Lid over the keypad of a robotic mower, opened by hand. Datum: its hinge axis; "ahead" is toward the nose.
- Opening: 111 mm wide, with parallel sides to 238 ahead, then a half-round end. Its rim follows a 1650 mm arc with its crest 199 ahead and 18.5 above the axis; round the end it also rises to the middle, by 2.2 mm, on a 700 mm arc across. A ledge 5.2 wide lies 3.15 below the rim.
- Behind it, a fixed panel 3 mm thick, its top on the same two arcs, starts 11.5 ahead of the axis.
- Hinge: two 4 mm pins on the axis, from lugs 56.4 apart, reaching in until 40.8 apart.
- Opens 100° and then rests on the fixed panel's front edge, with a hand pushing 30 N on its nose.
- Held shut by about 4 N against a 6 x 3 mm magnet facing up, 26 to the left, 269 ahead and 7.5 above the axis.
- Sun, rain and dirt; 100,000 a year.

The hard case is the open hatch: 30 N beside the notch, 290 mm from the hinge, is 8.7 N m, all through two small arms.

- **Material and process:** ASA, moulded, because it keeps its colour in the sun. Slides form the arms and the slanted rear edge.
- **Panel:** 3 mm thick, 110 wide, so 0.5 mm is free at each side. It is crowned across as well as along, which sheds water and stiffens it.
- **Arms:** 16 mm wide and 8.5 deep, curved round the hinge at an inner radius of 15.5 mm, so that they pass the fixed panel's edge. They are cored from the side and webbed, to avoid thick plastic.
- **Ribs:** six, about 1.8 mm wide, grow from nothing to some 8 mm deep at the arms, where the bending is greatest.
- **Pins:** bores of 4.25 mm turn freely.
- **Catch:** a boss holds a second magnet 0.6 mm above the first.
- **Nose:** a notch 17 mm deep lets a fingertip in. The ledge runs on under it and leaves 12.3 mm open; a notch 9 mm deep would leave only 4.3 mm, enough for a nail.

CAD program (FreeCAD, mm):

```python
"""Hatch. The origin lies on the floor under the middle of the mower's drive axle; the nose points to -y, and +x is left. The hinge axis runs along x at y = 209, z = 197.5."""

import math
import FreeCAD as App
import Part
from FreeCAD import Vector

WALL = 3
DRAFT, FINE = math.tan(math.radians(1)), math.tan(math.radians(0.6))
SIDES = (1, -1)
UPRIGHT = App.Placement()
SIDE = App.Placement(Vector(), App.Rotation(Vector(1, 1, 1), 120))  # sketches in y and z; heights on it are x
GLUE_GAP = 0.1
OVAL_Y = (-29, 202)
HATCH_R = 55
SPINE_Z, SPINE_Y, SPINE_R, CROWN_R = 216, 10, 1650, 700
CROWN_RISE = HATCH_R**2 / (2 * CROWN_R)
HATCH_SEAM_Y, NOTCH_R, NOTCH_DEEP = 197.5, 20, 17  # so deep that 12.3 stay open for a fingertip behind the ledge
RIPPLE_Y, RIPPLES, RIPPLE_HIGH = 122, (5, 14, 23, 32), 1
CATCH, CATCH_Z = (26, -60), (205, 205.6)  # the faces of the two magnets that hold the hatch shut with 4 N
HINGE_Y, HINGE_Z, HINGE_X, NECK_R, NECK_T, NECK_DEEP, KNUCKLE_R = 209, 197.5, 12, 15.5, 16, 8.5, 4.5
NECK_WEBS = (184, 210, 236)  # the angles of the webs between a hinge arm's flanges
PIN_BORE = 4.25
LID_RIB = 1.8
HATCH_RIBS_X = (13.5, 20, 26.5)
HATCH_RIB_END = 15
HATCH_OPEN = 100  # past centre, so that it stays open
HATCH_EDGE = Vector(0, HINGE_Y - NECK_R + 0.2, 202), Vector(0, HATCH_SEAM_Y + 1.8, 212)
MAGNET = (6, 3)


def outline(points, z=0.0, grow=0.0):
    """A polygon of corners (x, y), counter-clockwise, with its sides moved out by grow."""
    corners = []
    for a, b, c in zip([points[-1], *points], points, [*points[1:], points[0]]):
        at = Vector(b[0], b[1], z)
        u = (at - Vector(a[0], a[1], z)).normalize()
        v = (Vector(c[0], c[1], z) - at).normalize()
        out = Vector(u.y + v.y, -u.x - v.x, 0).normalize()
        corners.append(at + out * (grow / math.cos(u.getAngle(v) / 2)))
    return Part.makePolygon([*corners, corners[0]])


def prism(points, z0, z1, grow=0.0, draft=DRAFT, on=UPRIGHT):
    """An outline drawn from z0 to z1, narrowing on its way by draft (a negative one widens it)."""
    if draft:
        solid = Part.makeLoft([outline(points, z0, grow), outline(points, z1, grow - draft * abs(z1 - z0))], True, True)
    else:
        solid = Part.Face(outline(points, z0, grow)).extrude(Vector(0, 0, z1 - z0))
    return solid.transformed(on.toMatrix())


def post(x, y, z0, z1, d, draft=DRAFT, on=UPRIGHT):
    """A round post or hole, d across at z1 and wider by draft toward z0."""
    base, way = Vector(x, y, z0), Vector(0, 0, math.copysign(1, z1 - z0))
    high = abs(z1 - z0)
    if draft:
        solid = Part.makeCone(d / 2 + draft * high, d / 2, high, base, way)
    else:
        solid = Part.makeCylinder(d / 2, high, base, way)
    return solid.transformed(on.toMatrix())


def box(x0, x1, y0, y1):
    (x0, x1), (y0, y1) = sorted((x0, x1)), sorted((y0, y1))
    return [(x0, y0), (x1, y0), (x1, y1), (x0, y1)]


def bar(a, b, wide):
    """The outline of a rib from a to b."""
    a, b = Vector(a[0], a[1], 0), Vector(b[0], b[1], 0)
    side = (b - a).normalize().cross(Vector(0, 0, 1)) * (wide / 2)
    return [(p.x, p.y) for p in (a + side, b + side, b - side, a - side)]


def polar(r, degrees, at=(0, 0)):
    return at[0] + r * math.cos(math.radians(degrees)), at[1] + r * math.sin(math.radians(degrees))


def spine(y):
    """The height of the hatch's edge."""
    return SPINE_Z - SPINE_R + math.sqrt(SPINE_R**2 - (y - SPINE_Y) ** 2)


def crown(depth):
    """All under the hatch's doubly curved top, sunk by depth."""
    top, wide = SPINE_R + CROWN_RISE - depth, 70
    edge = top - wide**2 / (2 * CROWN_R)
    corners = [Vector(wide, 0, edge), Vector(wide, 0, top - 90), Vector(-wide, 0, top - 90), Vector(-wide, 0, edge)]
    arc = Part.Arc(corners[-1], Vector(0, 0, top), corners[0]).toShape()
    section = Part.Face(Part.Wire([arc, *(Part.makeLine(a, b) for a, b in zip(corners, corners[1:]))]))
    section.rotate(Vector(), Vector(1, 0, 0), 5)
    return section.revolve(Vector(), Vector(-1, 0, 0), 16).translated(Vector(0, SPINE_Y, SPINE_Z - SPINE_R))


def lid_plate():
    """Hatch and rear panel as one plate."""
    r, z, (y0, y1) = HATCH_R, 185, OVAL_Y
    oval = Part.Wire([
        Part.Arc(Vector(-r, y0, z), Vector(0, y0 - r, z), Vector(r, y0, z)).toShape(),
        Part.makeLine(Vector(r, y0, z), Vector(r, y1, z)),
        Part.Arc(Vector(r, y1, z), Vector(0, y1 + r, z), Vector(-r, y1, z)).toShape(),
        Part.makeLine(Vector(-r, y1, z), Vector(-r, y0, z)),
    ])
    return Part.Face(oval).extrude(Vector(0, 0, 40)).common(crown(0)).cut(crown(WALL))


def hatch_back(z0):
    """What lies behind the hatch's slanted rear edge, down to z0."""
    low, high = HATCH_EDGE
    return prism([(low.y, z0), (280, z0), (280, high.z), (high.y, high.z), (low.y, low.z)], -80, 80, 0, 0, SIDE)


def outside_neck(side):
    """All from the inner face of a hinge arm outward; that face has draft."""
    return prism(box(side * HINGE_X, side * 200, 150, 250), 212, 170, 0, FINE)


def gooseneck(side):
    """The hinge arm that swings round the panel's edge, and meets it when the hatch is open. It is cored from its side, and bears 30 N on the open hatch's nose."""
    def at(r, degrees):
        return Vector(0, *polar(r, degrees, (HINGE_Y, HINGE_Z)))

    def on_spoke(along, behind):
        return at(along, stop) + at(behind, stop + 90) - at(0, 0)

    edge_z = spine(HATCH_SEAM_Y) + CROWN_RISE - (HINGE_X + NECK_T) ** 2 / (2 * CROWN_R) - WALL
    stop = math.degrees(math.atan2(edge_z - HINGE_Z, HATCH_SEAM_Y - HINGE_Y)) + HATCH_OPEN + 0.5
    outer, up = NECK_R + NECK_DEEP, Vector(0, 0, 8.8)
    heel = stop + math.degrees(math.asin(NECK_DEEP / outer))
    spoke = [at(NECK_R, stop), at(0, 0), on_spoke(0, KNUCKLE_R - 0.1), on_spoke(12, NECK_DEEP), at(outer, heel)]
    root = [at(outer, 180), at(outer, 180) + up, HATCH_EDGE[0] + (HATCH_EDGE[1] - HATCH_EDGE[0]) * 0.4, HATCH_EDGE[0], at(NECK_R, 180)]
    profile = Part.Wire([
        Part.Arc(at(NECK_R, 180), at(NECK_R, 200), at(NECK_R, stop)).toShape(),
        *(Part.makeLine(a, b) for a, b in zip(spoke, spoke[1:])),
        Part.Arc(at(outer, heel), at(outer, 200), at(outer, 180)).toShape(),
        *(Part.makeLine(a, b) for a, b in zip(root, root[1:])),
    ])
    arm = Part.Face(profile).translated(Vector(side * HINGE_X, 0, 0)).extrude(Vector(side * NECK_T, 0, 0))
    arm = arm.fuse(post(HINGE_Y, HINGE_Z, side * HINGE_X, side * (HINGE_X + NECK_T), 2 * KNUCKLE_R, 0, SIDE))
    groove = [(2.5, WALL), (NECK_DEEP - 2.5, WALL), (NECK_DEEP - 2.3, NECK_T + 1), (2.3, NECK_T + 1)]
    corners = [at(NECK_R + u, 180) + Vector(side * (HINGE_X + v), 0, 0) for u, v in groove]
    section = Part.Face(Part.makePolygon([*corners, corners[0]]))
    arm = arm.cut([section.revolve(at(0, 0), Vector(1, 0, 0), stop - 166), section.extrude(Vector(0, 0, HATCH_EDGE[0].z - HINGE_Z - 0.1))])
    pocket = [on_spoke(*corner) for corner in ((6, 2.4), (outer - 3.5, 2.4), (outer - 3.5, NECK_DEEP - 2.4), (12.5, NECK_DEEP - 2.4), (6, 3.9))]
    arm = arm.cut(prism([(p.y, p.z) for p in pocket], side * (HINGE_X + NECK_T + 1), side * (HINGE_X + WALL), 0, DRAFT, SIDE))
    webs = [(at(NECK_R + 1, a), at(outer - 1, a)) for a in NECK_WEBS] + [(on_spoke(NECK_R + 1, 1), on_spoke(outer - 3.2, NECK_DEEP - 2))]
    arm = arm.fuse([prism(bar((a.y, a.z), (b.y, b.z), 2.6), side * (HINGE_X + 1), side * (HINGE_X + NECK_T), 0, DRAFT, SIDE) for a, b in webs])
    return arm.removeSplitter().common(outside_neck(side))


def lid_rib(x, edge):
    """A rib at x under hatch or rear panel; edge is its lower edge (y, z), from front to rear."""
    side = prism([*edge, (edge[-1][0], 220), (edge[0][0], 220)], x - 3, x + 3, 0, 0, SIDE)
    return side.common(prism(box(x - LID_RIB / 2, x + LID_RIB / 2, -100, 280), 220, 190, 0.15, FINE)).common(crown(WALL / 2))


def make_hatch():
    """It has a finger notch at its nose, ripples on top, and two hinge arms whose load six ribs lead into it."""
    tilt = math.degrees(math.asin((RIPPLE_Y - SPINE_Y) / SPINE_R))
    neck = HINGE_Y - NECK_R - NECK_DEEP + 0.8
    hatch = lid_plate()
    hatch = hatch.cut([hatch_back(172), post(0, OVAL_Y[0] - HATCH_R - NOTCH_R + NOTCH_DEEP, 190, 230, 2 * NOTCH_R, 0)])
    for r in RIPPLES:
        sag = r * r / 4 * (1 / CROWN_R + 1 / SPINE_R)
        turn = App.Rotation(Vector(1, 0, 0), -tilt) * App.Rotation(Vector(0, 0, 1), 40)
        place = App.Placement(Vector(0, RIPPLE_Y, spine(RIPPLE_Y) + CROWN_RISE - sag), turn)
        start, end = Vector(r - 3.4, 0, -0.8), Vector(r + 3.4, 0, -0.8)
        wave = Part.Arc(start, Vector(r, 0, RIPPLE_HIGH), end).toShape()
        ripple = Part.Face(Part.Wire([wave, Part.makeLine(end, start)])).revolve(Vector(), Vector(0, 0, 1), 360)
        hatch = hatch.fuse(ripple.transformed(place.toMatrix()))
    hatch = hatch.fuse([gooseneck(s) for s in SIDES] + [post(*CATCH, spine(CATCH[1]), CATCH_Z[1], 9)])
    hatch = hatch.fuse([lid_rib(s * x, [(HATCH_RIB_END, SPINE_Z - 0.5), (neck, HINGE_Z + 0.2)]) for x in HATCH_RIBS_X for s in SIDES])
    hatch = hatch.cut([
        post(HINGE_Y, HINGE_Z, -34, 34, PIN_BORE, 0, SIDE),
        post(*CATCH, CATCH_Z[1] - 1, CATCH_Z[1] + MAGNET[1], MAGNET[0] + GLUE_GAP, 0),
        post(*CATCH, CATCH_Z[1], spine(CATCH[1]) - 1.5, 4.5),
    ])
    return hatch.removeSplitter()


result = make_hatch()
Part.show(result)
```
